Two circuit boards that read a robot's force sensor need a housing against coolant mist, IP54, at 400 a year. Each board is 72 × 56 × 1.6 mm with a hole 4.5 mm in from both edges at every corner, and takes two cables of 4 to 4.5 mm through M12 × 1.5 glands that stand out 15 mm. The housing hangs on an upright iron face by two M5 threads, level and 64 mm apart; from their midpoint there is room for 100 mm to each side, 46 mm up to an iron horn that overhangs the face, 60 mm down and 60 mm outward. The cables come up from below, and a technician must reach the boards from the front.

Both boards lie side by side, 4 mm apart, which gives a flat box of 170 × 84 × 28 mm. It is milled from a 6061-T6 block: 400 a year doesn't repay a casting die, and the gasket face comes out flat.

The floor is 4 mm thick and the walls 5 mm. The boards stand on 8 mm standoffs, so the 5 mm heads of the two mounting screws pass under them with 3 mm to spare. All four glands sit in the lower wall, where drips run away from them. Five millimetres of wall gives an M12 × 1.5 thread just over three turns.

The corners of the room are left solid for the lid's M4 threads. These are blind and lie outside the sealed room, so a lid screw opens no way for water. The mounting holes pass through the floor, closed only by the iron face, and so do the eight M3 threads, closed only by their standoffs; both are to be tested.

The model, in OpenSCAD:

```openscad
/* Sensor box, drawn lying on its back: the origin is midway between the mounting holes on the face that meets the iron, z points outward and -y is down. */

$fn = 96;
eps = 0.01;

M3 = 3;
M4 = 4;
M4_PITCH = 0.7;
M5_CLEAR = 5.5;
GLAND = 12;

BOX_BOLTS = [[-32, 0], [32, 0]];
BOX = [170, 84, 28];
BOX_WALL = 5;
BOX_FLOOR = 4;
BOARD = [72, 56];
BOARD_PLACES = [-38, 38];
BOARD_BOLTS = four(BOARD[0] / 2 - 4.5, BOARD[1] / 2 - 4.5);
LID_BOLTS = four(BOX[0] / 2 - 6, BOX[1] / 2 - 6);
STANDOFF_SPOTS = [for (x = BOARD_PLACES, p = BOARD_BOLTS) [x + p[0], p[1]]];
BOARD_PLUGS = [-12, 17];
GLAND_SPOTS = [for (x = BOARD_PLACES, u = BOARD_PLUGS) x + u];
GLAND_LEVEL = 18;

function four(u, v) = [[u, v], [-u, v], [-u, -v], [u, -v]];

module rounded(radius) {
    offset(r = radius) offset(delta = -radius) children();
}

// A hole through a wall, from its mouth at z = 0 down.
module through_hole(d, depth) {
    translate([0, 0, -depth - eps]) cylinder(d = d, h = depth + 2 * eps);
}

// A blind tapped hole with its drill point, from its mouth at z = 0 down.
module tapped(size, pitch, depth) {
    drill = (size - pitch) / 2;
    bottom = depth + 3 * pitch;
    rotate_extrude()
        polygon([
            [0, eps], [size / 2, eps], [size / 2, -depth],
            [drill, -depth], [drill, -bottom],
            [0, -bottom - drill / tan(70)]
        ]);
}

module box_outline() {
    rounded(5) square([BOX[0], BOX[1]], center = true);
}

module box_room() {
    u = BOX[0] / 2 - BOX_WALL;
    v = BOX[1] / 2 - BOX_WALL;
    rounded(7)
        polygon([
            [u, v - 11], [u - 11, v], [11 - u, v], [-u, v - 11],
            [-u, 11 - v], [11 - u, -v], [u - 11, -v], [u, 11 - v]
        ]);
}

difference() {
    linear_extrude(BOX[2]) box_outline();
    translate([0, 0, BOX_FLOOR]) linear_extrude(BOX[2] - BOX_FLOOR + eps) box_room();

    for (p = BOX_BOLTS)
        translate([p[0], p[1], BOX_FLOOR]) through_hole(M5_CLEAR, BOX_FLOOR);
    for (p = STANDOFF_SPOTS)
        translate([p[0], p[1], BOX_FLOOR]) through_hole(M3, BOX_FLOOR);
    for (p = LID_BOLTS)
        translate([p[0], p[1], BOX[2]]) tapped(M4, M4_PITCH, 10);
    for (x = GLAND_SPOTS)
        translate([x, -BOX[1] / 2, GLAND_LEVEL]) rotate([90, 0, 0]) through_hole(GLAND, BOX_WALL);
}
```
